Each trolley of an overhead rail machine has two side plates with a load hanging between them. One axle ties the plates together and carries that load.

From the axle's middle, the same to both sides:
- Hanger: 30 wide in all, bore 20.1; it must stay free to swing.
- Then a 2 mm shim, a ball bearing 6304 (bore 20, 15 wide) that runs under the rail, and a loose sleeve to 48.
- Side plate: 8 thick, hole 16.3, inner face at 52, or at 54 for a wide rail; shim rings of bore 16 make up the difference from 48.
- Wheels: on stub axles on the plates' inner sides; they stand on the rail 32.5 inward of each plate's middle.
- On one trolley a 4 mm bracket with a 17 mm slot hooks on outside the plate.
- Outside that an M16 nut (14.8) and a thin nut (8).
- Load: 2.5 kN downward on the hanger.
- Damp barn air.
- 120 a year, two in each machine.

If the nuts squeezed the whole stack, the hanger would jam. So the axle has a shoulder at 48 mm on each side, and the nuts clamp plate and shims against that. With sleeves of the full 16 mm, hanger, shims, bearings and sleeves would add up to just the 96 mm between the shoulders, and one part slightly over size would still let the nuts jam the hanger. The shoulders stay at 48, from where the shims set the plates, so the sleeves' designer is asked to make each sleeve 15.5 mm long. The loose parts then take up 95 mm, which leaves 1 mm of play in all.

Between the shoulders it is ground to 19.95 mm, which slides into the bearings' 20 mm bores and leaves the hanger free. Outside them it is turned down to 16 mm and threaded M16. Each end reaches 94 mm: with the wide rail, the bracket and both nuts the stack ends at 88.8, so the thread still shows.

The load bends it most at the plates. The wheels stand 32.5 mm inward of each plate's middle, and the axle has to hold the plate upright against that. With half of 2.5 kN that is 41 N m, and if the thread's core of 13.55 mm takes it alone, over 244 mm³ it makes 167 MPa. Inside the hanger, with the load spread over its width, the lever is 18 mm on a wide rail, and 23 N m over 779 mm³ makes 29 MPa. C45 bar yields at about 300 MPa, so it carries 1.8 times this load, which is the margin for jolts at rail joints. Zinc plating keeps it from rusting.

The model, in build123d:

```python
"""Cross axle."""

from build123d import *

LEAD_IN = 0.5
GAUGE_HALF = 52
CROSS_AXLE_HALF = 94
THREAD_D = 16
CROSS_AXLE_D = 19.95
SHIM_T = 2
GAUGE_SHIMS = 2
SHOULDER_HALF = GAUGE_HALF - GAUGE_SHIMS * SHIM_T


def outline(*points):
    with BuildSketch() as sketch:
        with BuildLine():
            Polyline(*points, close=True)
        make_face()
    return sketch.sketch


def turned(*points):
    """Revolves a half section, given as (radius, z)."""
    revolve(Plane.XZ * outline(*points), Axis.Z)


def cross_axle_profile():
    """From the middle to one end; the nuts clamp each plate and its shims against a shoulder."""
    r = CROSS_AXLE_D / 2
    return [(r, 0), (r, SHOULDER_HALF - LEAD_IN), (r - LEAD_IN, SHOULDER_HALF), (THREAD_D / 2, SHOULDER_HALF), (THREAD_D / 2, CROSS_AXLE_HALF - 1.5), (THREAD_D / 2 - 1.5, CROSS_AXLE_HALF)]


with BuildPart() as axle:
    turned((0, 0), *cross_axle_profile(), (0, CROSS_AXLE_HALF))
    mirror(about=Plane.XY)

result = axle.part
```
